The inside of a painted aluminium X-ray arm faces the patient's head and the staff, and needs a smooth, light-coloured lining that wipes clean and spares the paint from knocks. The face is part of a cylinder of 1,052 mm radius, flat across for 106 mm on either side of its middle; measured from the horizontal through the cylinder's centre, castings bolted to the same face end at 13.9° below and begin again at 57° above. The lining may stand up to 5 mm proud; plastics here must meet flame class V-0, disinfectant is used daily, and 200 are needed a year.

Nothing loads this part but hands and cloths, so it can be a thin strip, glued on. I use 2 mm ABS of grade V0 in cream, coloured right through so that a scratch does not show a second colour.

It runs from 13.5° below to 56.5° above the horizontal. That leaves 7 to 9 mm to the castings at each end, enough for their rounded edges and for the strip's length error. At 140 mm wide it stays well inside the flat part of the face.

The blank is sawn from sheet, about 1.28 m long, with its edges scraped smooth, and bent hot over a form. I don't have it laser-cut: ABS melts at the edge and gives off hydrogen cyanide, and V0 grades often hold bromine, which makes the fumes corrosive as well. A flat strip could be pushed onto this radius cold, but it would keep trying to straighten, and its ends would pull on the bond for years. Bent hot, it lies there without stress. At 200 a year a simple form is all the tooling it needs.

CAD program (CadQuery, mm):

```python
"""Arc liner."""

import cadquery as cq

THROAT = 1050
LINER_T, LINER_W, LINER_ENDS = 2, 140, (-13.5, 56.5)

a0, a1 = LINER_ENDS

liner = (
    cq.Workplane("XY")
    .moveTo(THROAT + LINER_T / 2, 0)
    .rect(LINER_T, LINER_W)
    .revolve(a1 - a0, (0, 0, 0), (0, 1, 0))
    .rotate((0, 0, 0), (0, 1, 0), 180 + a0)
)

result = liner
```
